- The housing that carries a robot's wrist from one side and holds its gears in oil.
- Datum: the wrist centre; x back along the forearm, y along the bend axis, z up.
- On the bend axis: a crossed roller bearing 70 × 100 × 13 from y = 63, and a lip seal 80 × 100 × 7 from y = 53. A ring gear of 116 mm turns beyond the bearing; a cover closes the chamber at y = 119.
- Two pinion shafts lie along x, at (y, z) = (98, −38) and (102, 24). Each has two 17 × 40 × 12 thrust bearings from x = 134 to 158, and a 24 × 16 needle cup from x = 57 and 62.
- Each shaft carries a 40 mm spur gear from x = 168 to 180. Motor pinions of 21 mm drive them, at (y, z) = (69.8, −44) and (73.8, 18).
- Forearm joint: x = 182.
- Peak: 150 N m about the bend axis; 3.9 kN along the lower pinion.
- The wrist head swings about the bend axis beside the housing: up to y = 52 out to a radius of 112 mm, and up to y = 58 between radii of 82 and 93 mm.
- A conduit passes alongside: stay beyond y = 21.
- Light; 1,500 a year.

Bearings on two crossing directions, a gear chamber and a mounting face call for one stiff hollow piece. I cast it in aluminium A356 and mill the seats, with 2 mm of stock on the machined faces.

All pinion seats open toward the forearm joint. Spur-gear pocket, thrust seat and needle seat can so be cut from one side. The thrust bearings rest on a shoulder at x = 133.5, with room for a 0.5 mm shim. It takes the 3.9 kN one way, and a screwed-on plate the other.

The large bearing's seat is 100 mm H7. Its ring stands 0.04 mm proud, so that a retainer grips it and not the casting.

A rib below ties the hub to the joint, where five M6 screws and two pins locate the piece. The metal stays at y = 23 and beyond, clear of the conduit. A pocket between the pinion bores saves weight.

The part in build123d (millimetres):

```python
"""Wrist cheek."""

import math
from collections import namedtuple
from functools import cache
from build123d import *

ORIGIN = (0, 0)


def polar(centre, radius, angle):
    return (centre[0] + radius * math.cos(math.radians(angle)), centre[1] + radius * math.sin(math.radians(angle)))


def ring(count, circle, centre=ORIGIN, start=0):
    return [polar(centre, circle / 2, start + 360 * k / count) for k in range(count)]


def rectangle(u0, u1, v0, v1, radius=0):
    return [(u0, v0, radius), (u1, v0, radius), (u1, v1, radius), (u0, v1, radius)]


STOCK = 2
DRAFT = 1.5
LEAD_IN = 0.5
G18 = 9.73  # G1/8 pipe thread, ISO 228
PITCH = {3: 0.5, 4: 0.7, 5: 0.8, 6: 1, 8: 1.25, 10: 1.5, 12: 1.75, 16: 2, 58: 1, G18: 0.907}
CLEAR = {3: 3.4, 4: 4.5, 5: 5.5, 6: 6.6, 8: 9, 10: 11, 12: 13.5, 16: 18}  # ISO 273, medium; M16 has 0.5 more
SHIM = 0.5
NIP = 0.04  # a shim is chosen for each bearing as measured, so that its ring stands this much proud
WRIST_JOINT = 182
FORE_NEAR, FORE_FAR, FORE_BOTTOM, FORE_TOP = 23, 132, -81, 58
FORE_OUTLINE = [(FORE_NEAR, FORE_BOTTOM, 6), (FORE_FAR, FORE_BOTTOM, 10), (FORE_FAR, FORE_TOP, 10), (FORE_NEAR, FORE_TOP, 6)]
WRIST_SCREWS, WRIST_DOWELS, WRIST_SCREW_SEAT = [(31, 49), (31, -8), (31, -72), (124, 50), (124, -73)], [(30, 22), (112, -69)], 166
PLATE_SCREWS = [(104, 52), (40, 36), (33, -42), (124, -56), (70, -75)]
Hypoid = namedtuple("Hypoid", "axis d teeth inner outer start end needle")
J5_HYPOID, J6_HYPOID = Hypoid((98, -38), 14, 71, 47, 58, 27, 55, 57), Hypoid((102, 24), 13, 51, 30, 39, 16, 44, 62)
J5_PINION = J5_HYPOID.axis
J6_PINION = J6_HYPOID.axis
NEEDLE_SEAT = 23.97
NEEDLE_SHOULDER = 20
SPUR_MODULE, SPUR_PINION, SPUR_WHEEL, WRIST_MOTOR_ANGLE = 0.8, 24, 48, 192
SPUR_DISTANCE = SPUR_MODULE * (SPUR_WHEEL + SPUR_PINION) / 2
J5_MOTOR, J6_MOTOR = polar(J5_PINION, SPUR_DISTANCE, WRIST_MOTOR_ANGLE), polar(J6_PINION, SPUR_DISTANCE, WRIST_MOTOR_ANGLE)
THRUST_X = 134
SPUR_FLOOR = 158
KEEPER_SCREWS = [(77, -53), (82, -17), (117, -19), (80, 39), (84, 4), (118, 3)]
CHEEK = 71
CHEEK_HUB_Y = 53
CHEEK_NEAR = 61
CHEEK_FAR = 119
CHEEK_NOSE = [(29, CHEEK, 60), (-29, CHEEK, 68), (-CHEEK, 29, 68), (-CHEEK, -29, 68), (-29, -CHEEK, 68), (29, -CHEEK, 60)]
GEAR_COVER_SCREWS = ring(7, 131, start=-6)
J5_BEARING_Y = 63
J5_RING_Y = 76
J5_RETAINER_SCREWS = ring(6, 111, start=30)
WAY = {"X": Vector(1, 0, 0), "Y": Vector(0, 1, 0), "Z": Vector(0, 0, 1)}
CUT = Mode.SUBTRACT


def spot(axis, level, point=ORIGIN):
    place = list(point[:2])
    place.insert("XYZ".index(axis), level)
    return Vector(*place)


def across(axis, level):
    return {"X": Plane.YZ.offset(level), "Y": Plane.XZ.offset(-level), "Z": Plane.XY.offset(level)}[axis]


def on(axis, level, point=ORIGIN, way=1, turn=0):
    """The place of a piece whose own z lies along an axis of its link."""
    return Location(Plane(spot(axis, level, point), x_dir=WAY["Y" if axis == "X" else "X"], z_dir=WAY[axis] * way)) * Rot(0, 0, turn)


def outline(corners):
    """A sketch through corners (u, v) or (u, v, radius)."""
    if sum(a[0] * b[1] - a[1] * b[0] for a, b in zip(corners, [*corners[1:], corners[0]])) < 0:
        corners = corners[::-1]
    ends = []
    for k, corner in enumerate(corners):
        here = Vector(*corner[:2])
        back, ahead = ((Vector(*corners[i % len(corners)][:2]) - here).normalized() for i in (k - 1, k + 1))
        radius, half = corner[2] if len(corner) > 2 else 0, math.radians(back.get_angle(ahead)) / 2
        crown = here + (back + ahead).normalized() * (radius / math.sin(half) - radius) if radius else None
        ends.append((here + back * (radius / math.tan(half)), crown, here + ahead * (radius / math.tan(half))))
    with BuildSketch(mode=Mode.PRIVATE) as sketch:
        with BuildLine():
            for k, (start, crown, end) in enumerate(ends):
                if (start - ends[k - 1][2]).length > 1e-6:
                    Line(ends[k - 1][2], start)
                if crown is not None:
                    ThreePointArc(start, crown, end)
        make_face()
    return sketch.sketch


def inset(corners, amount):
    """The same counter-clockwise outline, that much further in."""
    moved = []
    for k, corner in enumerate(corners):
        here = Vector(*corner[:2])
        a = WAY["Z"].cross((here - Vector(*corners[k - 1][:2])).normalized())
        b = WAY["Z"].cross((Vector(*corners[(k + 1) % len(corners)][:2]) - here).normalized())
        there = here + (a + b) * (amount / (1 + a.dot(b)))
        radius = corner[2] if len(corner) > 2 else 0
        moved.append((there.X, there.Y, radius and max(radius - math.copysign(1, a.cross(b).Z) * amount, 2)))
    return moved


def prism(axis, start, end, corners, mode=Mode.ADD, draft=0, edge=0):
    """An outline extruded from start to end; it narrows toward the end by the draft, and edge rounds that end."""
    with BuildPart(mode=Mode.PRIVATE) as feature:
        if draft:
            narrow = inset(corners, abs(end - start) * math.tan(math.radians(draft)))
            loft([across(axis, start) * outline(corners), across(axis, end) * outline(narrow)], ruled=True)
        else:
            extrude(across(axis, start) * outline(corners), amount=end - start, dir=WAY[axis])
        if edge:
            fillet(feature.faces().sort_by(Axis((0, 0, 0), WAY[axis] * (end - start)))[-1].edges(), edge)
    add(feature.part, mode=mode)


def boss(axis, start, end, points, diameter, mode=Mode.ADD, draft=0, edge=0):
    """Round bosses from start to end."""
    length = abs(end - start)
    tip = diameter / 2 - length * math.tan(math.radians(draft))
    with BuildPart(mode=Mode.PRIVATE) as feature:
        revolve(Plane.XZ * outline([(0, 0), (diameter / 2, 0), (tip, length, edge), (0, length)]), Axis.Z)
    add([on(axis, start, point, math.copysign(1, end - start)) * feature.part for point in points], mode=mode)


Cut = namedtuple("Cut", "kind axis top floor points d")


def bore(axis, top, floor, points, d):
    return Cut("bore", axis, top, floor, points, d)


def seat(axis, top, floor, points, d):
    """An H7 bore with a lead-in."""
    return Cut("seat", axis, top, floor, points, d)


def pocket(axis, top, floor, corners):
    return Cut("pocket", axis, top, floor, corners, 0)


def hole(axis, top, floor, points, d):
    return Cut("hole", axis, top, floor, points, d)


def reamed(axis, top, floor, points, d):
    return Cut("reamed", axis, top, floor, points, d)


def cup_seat(axis, top, floor, points, d):
    """Reamed to a lead-in's width from a flat floor, which a drawn cup is pressed against."""
    return Cut("cup seat", axis, top, floor, points, d)


def flat_drill(cut):
    return round(cut.d) - 0.5


def tapped(axis, top, floor, points, d):
    return Cut("tapped", axis, top, floor, points, d)


def zero_mark(axis, face, way, point):
    """A drilled spot on a face that looks that way; it lines up with one on the next link when the joint stands at zero"""
    return hole(axis, face, face - way, [point], 3)


def pilot_drill(cut):
    """Diameter and full-size depth of the drilling under a hole, a reamed hole or a thread."""
    depth = abs(cut.top - cut.floor)
    if cut.kind == "tapped":
        return round(cut.d - PITCH[cut.d] + 0.01, 1), depth + 3 * PITCH[cut.d]
    return (cut.d - (0.2 if cut.d < 13 else 0.5), depth + 1) if cut.kind == "reamed" else (cut.d, depth + 0.5)


DRILL_POINT = math.tan(math.radians(20)) / 2  # length of a 140 degree point, in diameters


def machine(cuts):
    for cut in cuts:
        if cut.kind == "pocket":
            prism(cut.axis, cut.top, cut.floor, cut.points, CUT)
            continue
        radius, depth = cut.d / 2, abs(cut.top - cut.floor)
        line = [(radius + LEAD_IN, 0), (radius, LEAD_IN)] if cut.kind in ("seat", "reamed") else [(radius, 0)]
        if cut.kind == "round hub":  # a face, all round a hub
            line = rectangle(radius, 4 * radius, 0, depth)
        elif cut.kind == "cup seat":
            line += [(radius, depth - LEAD_IN), (flat_drill(cut) / 2, depth - LEAD_IN), (flat_drill(cut) / 2, depth), (0, depth), (0, 0)]
        elif cut.kind in ("bore", "seat"):
            line += [(radius, depth), (0, depth), (0, 0)]
        else:
            drill, deep = pilot_drill(cut)
            line += [(radius, depth), (drill / 2, depth)] * (cut.kind != "hole") + [(drill / 2, deep), (0, deep + drill * DRILL_POINT), (0, 0)]
        with BuildPart(mode=Mode.PRIVATE) as tool:
            revolve(Plane.XZ * outline(line), Axis.Z)
        add([on(cut.axis, cut.top, point, math.copysign(1, cut.floor - cut.top)) * tool.part for point in cut.points], mode=CUT)


HYPOIDS = [J5_PINION, J6_PINION]
SPUR_POCKET = [(71, -59, 7), (123, -59, 21), (123, 45, 21), (71, 45, 7)]


@cache
def cheek_casting():
    root = WRIST_SCREW_SEAT + 2
    with BuildPart() as cheek:
        prism("Y", CHEEK_FAR + STOCK, CHEEK_NEAR, [*CHEEK_NOSE, (80, -58, 60), (root + 8, -58, 6), (root + 8, 43, 6), (98, 43, 60)], draft=1, edge=4)
        prism("X", root + 1, THRUST_X - 8, inset(SPUR_POCKET, -6), edge=4)  # houses the pinions' bearings and spur gears
        prism("Z", -64, 40, [(130, 80), (130, CHEEK_NEAR + 1), (160, 50, 40), (root + 8, 50), (root + 8, 80)], edge=3)  # houses the motors' pinions
        rib = [(FORE_BOTTOM + 1, 62, 41), (FORE_BOTTOM + 4, 59.5, 38), (-54, 59.5, 38), (-42, 62, 58)]  # z, and its near face at the front and at the root
        loft([across("Z", z) * outline([(10, 76), (10, front + 2), (80, front), (root + 2, back), (root + 2, 76)]) for z, front, back in rib], ruled=True)  # lower rib
        prism("X", root, WRIST_JOINT + STOCK, FORE_OUTLINE)
        boss("X", root + 1, WRIST_SCREW_SEAT - STOCK, WRIST_SCREWS, 11)
        boss("Y", CHEEK_NEAR + 1, CHEEK_HUB_Y - STOCK, [ORIGIN], 130, draft=5)
        boss("Y", CHEEK_FAR + 3, J5_RING_Y + STOCK, [ORIGIN], 117, CUT, DRAFT)  # gear chamber
        boss("Y", CHEEK_FAR, CHEEK_HUB_Y - 3, [ORIGIN], 88, CUT)
        prism("Y", CHEEK_FAR + 3, CHEEK_NEAR + 8, rectangle(80, 120, -19, 5, 8), CUT, DRAFT, 4)  # saves weight
    return cheek.part


def wrist_screw_way(y):
    """The side of the cheek from which a screw of its flange is reached."""
    return 1 if y > CHEEK_FAR else -1


CHEEK_CUTS = [
    pocket("Y", CHEEK_FAR + STOCK, CHEEK_FAR, rectangle(-110, CHEEK + 4, -110, 110, 11)),
    bore("Y", CHEEK_FAR, J5_RING_Y - NIP, [ORIGIN], 121),
    seat("Y", J5_RING_Y - NIP, J5_BEARING_Y - SHIM, [ORIGIN], 100),
    bore("Y", J5_BEARING_Y - SHIM, CHEEK_HUB_Y + 6, [ORIGIN], 92),
    tapped("Y", J5_RING_Y - NIP, J5_RING_Y - 10, J5_RETAINER_SCREWS, 5),
    tapped("Y", CHEEK_FAR, CHEEK_FAR - 10, GEAR_COVER_SCREWS, 4),
    *(pocket("Y", y + wrist_screw_way(y) * 11, y - wrist_screw_way(y) * 5.6, rectangle(WRIST_SCREW_SEAT - 8, WRIST_SCREW_SEAT, z - 8.4, z + 8.4, 3.1)) for y, z in WRIST_SCREWS),
    bore("Y", CHEEK_HUB_Y - STOCK, CHEEK_HUB_Y, [ORIGIN], 150),
    seat("Y", CHEEK_HUB_Y, CHEEK_HUB_Y + 7, [ORIGIN], 100),
    pocket("X", WRIST_JOINT + STOCK, WRIST_JOINT, rectangle(-50, 200, -160, 140, 40)),
    pocket("X", WRIST_JOINT, SPUR_FLOOR - NIP, SPUR_POCKET),
    bore("X", WRIST_JOINT, WRIST_SCREW_SEAT, [J5_MOTOR, J6_MOTOR], 29),
    seat("X", SPUR_FLOOR - NIP, THRUST_X - SHIM, HYPOIDS, 40),
    bore("X", THRUST_X - SHIM, THRUST_X - 1, HYPOIDS, 33),
    hole("X", THRUST_X - 1, 78, HYPOIDS, 25),
    hole("X", 76, 36, HYPOIDS, NEEDLE_SHOULDER),
    *(cup_seat("X", 80, h.needle, [h.axis], NEEDLE_SEAT) for h in (J5_HYPOID, J6_HYPOID)),
    tapped("X", SPUR_FLOOR - NIP, SPUR_FLOOR - 13, KEEPER_SCREWS, 4),
    tapped("X", WRIST_JOINT, WRIST_JOINT - 10, PLATE_SCREWS, 4),
    hole("X", WRIST_JOINT, WRIST_SCREW_SEAT, WRIST_SCREWS, CLEAR[6]),
    reamed("X", WRIST_JOINT, WRIST_JOINT - 8, WRIST_DOWELS, 6),
    zero_mark("Z", CHEEK - 0.5, 1, (0, CHEEK_NEAR + 7)),
]

with BuildPart() as cheek:
    add(cheek_casting())
    machine(CHEEK_CUTS)

result = cheek.part
```
